- Visible front of a flush wall breaker, 100 g at most. It also holds the breaker in its support frame.
- Datum: face centre; x right, y back, z up, mm.
- Face: 45 wide, 44.4 high. IP40.
- Frame: opening 47.4 high, flange from y=4.4 to 6.0; snaps in from the front.
- Case behind: z=±20.8 as far as y=11.5, where it steps out to ±22.5; with four snap lugs at x=±11.35, 3 wide, y=5.2 to 7.9, reaching z=±21.45. A 20 N finger push on the rocker pulls the case backward from the cover.
- Rocker: 17.6 wide, radius 12.9, axis at y=4.5, z=2, centred on x=-11.35.
- Test button: 8.4 x 4.4 at x=13.45, z=0, 1 proud; its flange, 10.2 x 6, stops at y=3.4. A finger must reach it easily.
- Lens: 2.84 square at x=5.3, z=11.2, pressed in from behind; flange front at y=2.
- Production: 100,000 a year.

The snap into the frame decides the material. PC V0 is tough enough to flex and takes silver paint.

Eight hooks reach 49.3 mm across, so each gives way by 0.95 mm. A single 4.2 mm leg would strain by 1.5 x 1.04 x 0.95 / 4.2² = 8%. I fold each hook into a U, so that a second leg of about 8 mm bends too. I estimate 3%, to be tested.

Eight tabs stop on the flange's front and the hook tips catch its back. Small guides on the tabs centre the cover with 0.1 mm per side.

Windows in four skirts catch the case's lugs.

The rocker's opening is hollowed to a radius of 13.15 mm, which follows the rocker at 0.25 mm and keeps a 1 mm probe out. A collar guides the button and stops its flange. A 7 degree ramp sinks 0.8 mm beside the button for the fingertip.

CAD program (CadQuery, mm):

```python
"""Cover. From the face centre X runs right, Y up and Z out of the wall: the brief's z is Y here, and its y is -Z."""

import math

import cadquery as cq

LIFT = 24.65  # the middle of the face above the lower hooks
DRAFT = 0.5
FACE_W, FACE_H, FACE_T = 45, 44.4, 2
SKIRT_IN, SKIRT_OUT, SKIRT_END, SKIRT_W = 20.85, 22.4, 11.3, 12.6
MODULE = 11.35  # middle of each module
HOOKS = [side * MODULE + dx for side in (-1, 1) for dx in (-8.75, 8.75)]
TABS = [(side * MODULE + way * 2.8, way) for side in (-1, 1) for way in (-1, 1)]
HOOK_W, TAB_W, TAB_RIB, TAB_TOP = 2.85, 3.5, 1.05, 24.1
TAB_T = 2.4  # the frame's flange is caught between the backs of the tabs and the tips of the hooks
FRAME_OPENING, HOOK_TIP = 47.4, 6  # height of the frame's opening, and depth of the hook tips behind the face
HOOK = [(21.15, -2), (21.28, -SKIRT_END), (23.1, -SKIRT_END), (23.68, -10.2), (LIFT, -HOOK_TIP), (23.6, -HOOK_TIP), (22.65, -10.2), (22.3, -10.2), (22.22, -2)]  # both legs spring
WINDOW_W, WINDOW_H = 18.3, 24.8
RECESS_X, RECESS_W, RECESS_TOP, RECESS_END, RECESS_SLOPE = 9.55, 19.9, 4.1, -3.2, 7
BUTTON_X, BUTTON_W, BUTTON_H, BUTTON_PLAY = 13.45, 8.4, 4.4, 0.2
COLLAR_W = 11.4
COLLAR_H = 7.4
COLLAR_END = 3.4
LENS_AT = (5.3, 11.2)
LENS = 2.8
LUG_X, LUG_W, LUG_Y = MODULE, 3, (5.4, 7.9)
ROCKER_W = 17.6
ROCKER_R = 12.9
PIVOT = (4.5, 2)


def rib(x0, x1, y0, y1, root, tip):
    """A rectangular rib from the height root down to the height tip, narrowing on the way."""
    return (
        cq.Workplane(origin=((x0 + x1) / 2, (y0 + y1) / 2, 0))
        .rect(x1 - x0, y1 - y0)
        .extrude(root - tip, taper=DRAFT)
        .mirror("XY")
        .translate((0, 0, root))
    )


def block(x0, x1, y0, y1, z0, z1, radius=0):
    body = cq.Workplane(origin=(x0, y0, z0)).box(x1 - x0, y1 - y0, z1 - z0, centered=False)
    return body.edges("|Z").fillet(radius) if radius else body


def pad(x, y, width, height, z0, z1, radius):
    """A block with rounded corners, centred on x and y."""
    return block(x - width / 2, x + width / 2, y - height / 2, y + height / 2, z0, z1, radius)


def skirt(x):
    return rib(x - SKIRT_W / 2, x + SKIRT_W / 2, SKIRT_IN, SKIRT_OUT, -FACE_T, -SKIRT_END)


hook = (
    cq.Workplane("YZ")
    .polyline(HOOK)
    .close()
    .extrude(HOOK_W, both=True)
    .intersect(rib(-HOOK_W / 2 - 0.03, HOOK_W / 2 + 0.03, 20, 30, -FACE_T, -SKIRT_END))
)
hook = hook.edges().filter(lambda e: e.Length() > 4 and e.Center().y > 23.8).fillet(0.25)

edge = skirt(-MODULE).union(skirt(MODULE))
for x in HOOKS:
    edge = edge.union(hook.translate((x, 0, 0)))
guide = [(22, -3), (FRAME_OPENING / 2 - 0.1, -3), (FRAME_OPENING / 2 - 0.15, -HOOK_TIP), (22, -HOOK_TIP - 1.3)]  # centres the module in the frame
for x, way in TABS:
    rib_x = sorted((x + way * TAB_W / 2, x + way * (TAB_W / 2 - TAB_RIB)))
    edge = (
        edge.union(block(x - TAB_W / 2, x + TAB_W / 2, 21.5, TAB_TOP, -FACE_T - TAB_T, -FACE_T, 0.2))
        .union(block(*rib_x, 21.5, TAB_TOP, -FACE_T, -FACE_T + TAB_RIB, 0.2))
        .union(cq.Workplane("YZ", origin=(x + way, 0, 0)).polyline(guide).close().extrude(TAB_RIB / 2, both=True))
    )
for x in (-LUG_X, LUG_X):
    edge = edge.cut(block(x - LUG_W / 2 - 0.15, x + LUG_W / 2 + 0.15, 20, 23, -LUG_Y[1] - 0.05, 0.4 - LUG_Y[0]))

# the ramp that lets a finger reach the button
ramp = (
    cq.Workplane("YZ")
    .polyline([(RECESS_END, 0), (RECESS_END + 10, 0), (RECESS_END + 10, -10 * math.tan(math.radians(RECESS_SLOPE)))])
    .close()
    .extrude(30, both=True)
)
recess = (
    cq.Workplane(origin=(RECESS_X, (RECESS_TOP - 6) / 2, 0))
    .placeSketch(cq.Sketch().rect(RECESS_W, RECESS_TOP + 6).vertices().fillet(0.7))
    .extrude(1, taper=30)
    .mirror("XY")
    .intersect(ramp)
)

window = pad(-MODULE, PIVOT[1], WINDOW_W, WINDOW_H, -FACE_T, 0, 0.6)
rocker = (
    cq.Workplane("YZ", origin=(-MODULE, PIVOT[1], -PIVOT[0]))
    .circle(ROCKER_R + 0.25)
    .extrude(ROCKER_W / 2 + 0.25, both=True)
)

cover = (
    pad(0, 0, FACE_W, FACE_H, -FACE_T, 0, 0.6)
    .faces(">Z")
    .edges()
    .fillet(0.45)
    .union(edge)
    .union(edge.rotate((0, 0, 0), (0, 0, 1), 180))
    .union(pad(BUTTON_X, 0, COLLAR_W, COLLAR_H, -COLLAR_END, -FACE_T, 0.8))
    .cut(recess)
    .cut(window)
    .cut(rocker)
    .cut(pad(BUTTON_X, 0, BUTTON_W + 2 * BUTTON_PLAY, BUTTON_H + 2 * BUTTON_PLAY, -COLLAR_END, 0, 0.3))
    .cut(pad(*LENS_AT, LENS, LENS, -COLLAR_END, 0, 0.4))
)

result = cover
```
